- Cover for the electronics end of a robot's wrist joint; it comes off for service.
- Datum: where the joint axis crosses the housing's rim plane. Z runs outward on the axis, X toward the side port.
- Housing: 77 mm across, 3 mm wall, rim cut on a slope of 23.5° that rises toward +X.
- Foam seal on the rim: 2 mm thick when free, 2.2 mm wide, its edge 0.8 mm inside the housing's outside. Squeeze it by about a third.
- Three M3 posts, tops at Z = 26.1, on a 31 mm radius at 60°, 180° and 300°.
- Contents reach Z = 23.6, within 35 mm of the axis.
- People touch and knock it; button screw heads should not stand proud.
- IP54, lint.
- 6,000 a year.

At 6,000 a year a moulding fits, and PC-ABS takes knocks. The wall is 2 mm. Everything is drawn along the axis, with 1° of draft on the sides, and the sloped rim needs no slide.

The posts, not the foam, stop the lid. Its underside then sits 1.3 mm above the rim, which squeezes the 2 mm seal by 35 %. A thin lip reaches down outside the seal to 0.4 mm from the housing and hides it. A bead, 1 mm proud and with its top 3.5 mm above the housing's rim, stiffens that edge.

The screw seats are 2 mm thick on the posts, in recesses 6.6 mm wide that run out through the side. With the crown at Z = 33, the 1.65 mm heads lie below it. The recess walls open by 3° for release. A 7 mm radius rounds the top edge. The side also carries a shallow raised tab and a narrow rib.

CAD program (build123d, mm):

```python
"""Small lid. Its origin is the joint module's, 23.5 mm below the brief's datum on the joint axis; the axes point the same way."""

import math
from types import SimpleNamespace
from build123d import *

CLEARANCE = {2: 2.2, 2.5: 2.7, 3: 3.4, 4: 4.5, 5: 5.5, 6: 6.6, 8: 8.5}
LEAD_IN = 0.5
SPIGOT = 5
LID_WALL, LID_DRAFT, LID_CROWN, LID_BEAD, LID_BEAD_HEIGHT, LID_RECESS, LID_RIB = 2, 1, 1, 1, 3.5, 6.6, 2
LID_SEAL_SQUEEZED = 1.3
LID_LIP = 0.5
LID_GAP = 0.4
SLIDE_LAP = 3
SLIDE_INSET = 1.6
TUBE_WALL = 1
TUBE_FOOT = 1
BOARD_POST = 20
BOARD = 1.6
STAR = 1.5
WASHER = 1
WAVE_LIFT = 0.6
MOUTH_LIP = 0.2
PIN = SimpleNamespace(collar_height=3, stem=3, top=14, stroke=3, spare=0.5)
SPRING = SimpleNamespace(wire=0.25, outer=3.6, coils=8, free=15, fitted=7, pocket=4)  # 0.66 N with the pin up, 1.06 N with it down
HUB = SimpleNamespace(wall=1.8, lift=0.5, bearing=4, roof=5, height=6.5, angles=(90, 270))
GUARD = SimpleNamespace(wall=1.8, air=1, height=18.5, boss=6.5, ties=6)


class Module(SimpleNamespace):
    """A joint module. Its origin is where the joint axis crosses the side port's; +Z points to the lid and +X out of the port."""

    def __init__(j, **sizes):
        super().__init__(**sizes)
        j.rim_top = j.rim - j.out
        j.rim_r = j.r - 0.3
        j.end = j.rim_top + j.gap
        j.slide_r = j.r - SLIDE_INSET
        j.skirt_r, j.skirt_top = j.slide_r + 0.05, j.end + j.gap + SLIDE_LAP + 0.5
        j.gear_face = j.hub - j.out
        j.gear_top = j.gear_face + j.gear_length
        j.gear_room_r = j.gear_r + 0.25
        j.brim_r = j.gear_circle - j.screw
        j.cam_top = j.gear_face + j.spline_length - 0.5
        j.shoulder = j.gear_top + j.plate
        j.front_bearing = j.gear_face - 0.5 - j.bearing_width
        j.rear_bearing = j.shoulder - 1.5 - j.bearing_width
        j.stack_bottom = j.shoulder + 1 + j.winding
        j.stack_top = j.stack_bottom + j.stack
        j.lip_r = j.stator_r - 1.2
        j.room_r = j.r - j.wall
        j.star = j.deck + 3.5
        j.springs = j.star - WASHER - WAVE_LIFT - 2 * j.wave
        j.brake, j.circlip = j.springs - WASHER, j.star + STAR + WASHER
        j.washers = (j.brake, j.star - WASHER, j.star + STAR)
        j.disc, j.shaft_top = j.deck + 10, j.deck + 14
        j.disc_seat, j.disc_hub, j.key_floor = j.brake_r - 0.5, j.brake_r + 2.5, j.brake_r - j.key_depth
        j.board, j.board_r = j.deck + BOARD_POST, j.room_r - 0.6
        j.post_top = j.board + BOARD + j.lid_post
        j.board_top, j.tube_bearing = j.board + BOARD, j.board + BOARD + HUB.lift
        j.tube_bottom, j.tube_top = -j.out - SPIGOT - TUBE_FOOT, j.tube_bearing + HUB.bearing
        j.wire_r, j.foot_r, j.ring_seat = j.neck_r - TUBE_WALL, j.tube_r + 0.5, j.shaft_top + 1
        j.mouth_r, j.hub_circle = j.wire_r - MOUTH_LIP, j.ring_r + 3
        j.brim_register, j.spline_register = j.brim_r + 0.8, j.pitch_r + 1.8
        j.star_r, j.pin_collar, j.pin_bore = j.pin_circle - PIN.stem / 2 - 0.4, j.pin + 3, j.pin_guide + SPRING.fitted
        j.guard_r = j.star_r + GUARD.air + GUARD.wall / 2
        j.tie_angle = math.degrees(GUARD.ties / j.guard_r)
        j.lid_plane = Plane((0, 0, j.seam), x_dir=Vector(1, 0, 0).rotate(Axis.Y, -j.slope), z_dir=Vector(0, 0, 1).rotate(Axis.Y, -j.slope))
        j.port_face = Location(Plane((j.port, 0, 0), x_dir=(0, 0, 1), z_dir=(1, 0, 0)))
        j.gear_angles = [(k + 0.5) * 360 / j.gear_screws for k in range(j.gear_screws)]
        j.pin_place = Rot(0, 0, j.pin_angle) * Pos(j.pin_circle, 0, 0)
        j.disc_reader, j.ring_reader = Pos(j.disc_r - 3, 0, 0), Rot(0, 0, 180) * Pos(j.ring_r - 2, 0, 0)


SMALL = Module(
    name="Small", r=38.5, port_r=38, out=49.65, port=45, rim=2.5, gap=4, seam=23.5, slope=23.5, top=56.5, lid_edge=7, lid_tab=(20, 36), tab_turn=-30,
    post_circle=31, post_angles=(60, 180, 300), rated=11, peak=28,
    wall=3, hub=5, spigot_r=27, port_mouth=LEAD_IN, screw=3, seam_circle=31.5, seam_angles=tuple(22.5 + 45 * k for k in range(8)),
    seam_screw=8, seam_thread=6, washer=0.5, keyhole=6.9, twist=16, counterbore=6, flange_screw=16,
    gear_size=14, gear_r=35, gear_length=23.5, ring_length=14.5, brim=2.5, spline_r=25, spline_length=8, pitch_r=18,
    gear_circle=32, spline_circle=22, gear_screws=8, gear_screw=25, gear_thread=6, plate=3,
    bearing="6704", journal_r=10, bearing_r=13.5, bearing_width=4, preload=0.3, bore_r=7, brake_r=8.5,
    tube_r=6.5, neck_r=6, hub_bearing="6701", hub_r=9, hub_press=0.03, tie=12, guard_angle=40, pin=4, pin_guide=10,
    stator_r=25, rotor_r=14.5, stack=14, winding=3, deck=3, way=28, lid_post=25,
    pockets=((78, 116), (198, 282)), pocket_depth=10,
    pin_circle=29, pin_angle=135, washer_r=12, wave=0.4, key=3, key_depth=0.9, groove=(0.4, 1.3), clip=1, disc_r=20, ring_r=12.5,
    star_ring=11.5, star_root=9, star_blend=6, star_window=None,
    bundle=3.8, plugs={"J1": (9, 18), "J2": (-19, 3), "J3": (16.5, 9.5), "J4": (-16, -8), "J5": (6.5, -25.5), "J6": (3, 28), "J7": (-8.5, 16)})
UP = (Align.CENTER, Align.CENTER, Align.MIN)
ROUND = "round"


def circle_of(radius, angles, z=0):
    return [Rot(0, 0, a) * Pos(radius, 0, z) for a in angles]


def chamfered(corners):
    """The outline through corners (r, z); a third number is that corner's chamfer."""
    points = []
    for before, corner, after in zip(corners[-1:] + corners[:-1], corners, corners[1:] + corners[:1]):
        here = Vector(corner[:2])
        ends = [here + (Vector(other[:2]) - here).normalized() * corner[2] for other in (before, after)] if len(corner) > 2 else [here]
        points += [(p.X, p.Y) for p in ends]
    return points


def section(corners):
    """The half section of a round piece. A square corner marked ROUND has a radius in place of its chamfer."""
    with BuildSketch(Plane.XZ) as half:
        with BuildLine():
            Polyline(chamfered([corner[:2] if ROUND in corner else corner for corner in corners]), close=True)
        make_face()
        for r, z, radius, _ in (corner for corner in corners if ROUND in corner):
            fillet(half.vertices().sort_by_distance((r, z))[0], radius)
    return half.sketch


def lid_radius(j, z):
    """The drafted side wall, flush with the barrel at the seam's lowest point."""
    return j.r - (z - j.seam + j.r * math.tan(math.radians(j.slope))) * math.tan(math.radians(LID_DRAFT))


def lid_section(j, inset):
    shoulder = j.top - inset - LID_CROWN
    with BuildSketch(Plane.XZ) as half:
        with BuildLine():
            edge = (lid_radius(j, shoulder) - inset, shoulder)
            Polyline((0, j.top - inset), (0, -inset), (lid_radius(j, -inset) - inset, -inset), edge)
            TangentArc((0, j.top - inset), edge, tangent=(1, 0))
        make_face()
        fillet(half.vertices().sort_by_distance(edge)[0], j.lid_edge - inset)
    return half.sketch


def lid_outside(j):
    """The lid as a solid lump, reaching below its seam: crown, rim bead, tab, rib and screw recesses."""
    def raised(width, top, height):
        with BuildPart() as pad:
            revolve(section([(0, 0), (lid_radius(j, 0) + height, 0), (lid_radius(j, top) + height, top, height - 0.1), (0, top)]), Axis.Z)
            with BuildSketch(Plane.YZ):
                Trapezoid(width, top, 90 - 2 * LID_DRAFT, align=(Align.CENTER, Align.MIN))
            extrude(amount=-2 * j.r, mode=Mode.INTERSECT)
        return pad.part

    seat, rib_top = j.post_top + LID_WALL, j.post_top - LID_WALL
    tab, rib = raised(*j.lid_tab, 0.6), raised(LID_RIB + 2 * rib_top * math.tan(math.radians(2 * LID_DRAFT)), rib_top, 0.5)
    with BuildPart() as lump:
        Cone(lid_radius(j, 0) + LID_BEAD, lid_radius(j, 2 * j.top) + LID_BEAD, 2 * j.top, align=UP)
        split(bisect_by=j.lid_plane.offset(LID_BEAD_HEIGHT), keep=Keep.BOTTOM)
        fillet(lump.faces().sort_by(Axis.Z)[-1].edges(), 0.8)
        revolve(lid_section(j, 0), Axis.Z)
        add(tab.rotate(Axis.Z, j.tab_turn))
        add(rib)
        with BuildSketch(Plane.XY.offset(seat)):
            with Locations(circle_of(j.post_circle + 5, j.post_angles)):
                SlotCenterToCenter(10, LID_RECESS)
        extrude(amount=j.top - seat, taper=-3, mode=Mode.SUBTRACT)
    return lump.part


def lid_inside(j):
    """The room under the lid, less the screw bosses, with the screw holes and the rebate that hides the seal"""
    with BuildPart() as room:
        Cylinder(j.r - LID_LIP, 2 * j.top, align=UP)
        split(bisect_by=j.lid_plane.offset(LID_SEAL_SQUEEZED), keep=Keep.BOTTOM)
        revolve(lid_section(j, LID_WALL), Axis.Z)
        with BuildSketch(Plane.XY.offset(j.post_top)):
            with Locations(circle_of(j.post_circle + 5, j.post_angles)):
                SlotCenterToCenter(10, LID_RECESS + 1.6 * LID_WALL)
        extrude(amount=j.top - j.post_top, taper=-3, mode=Mode.SUBTRACT)
        with Locations(circle_of(j.post_circle, j.post_angles, j.post_top)):
            Cylinder(CLEARANCE[3] / 2, LID_WALL, align=UP)
    return room.part


j = SMALL

with BuildPart() as piece:
    add(lid_outside(j))
    add(lid_inside(j), mode=Mode.SUBTRACT)
    split(bisect_by=j.lid_plane.offset(LID_GAP), keep=Keep.TOP)

result = piece.part
```
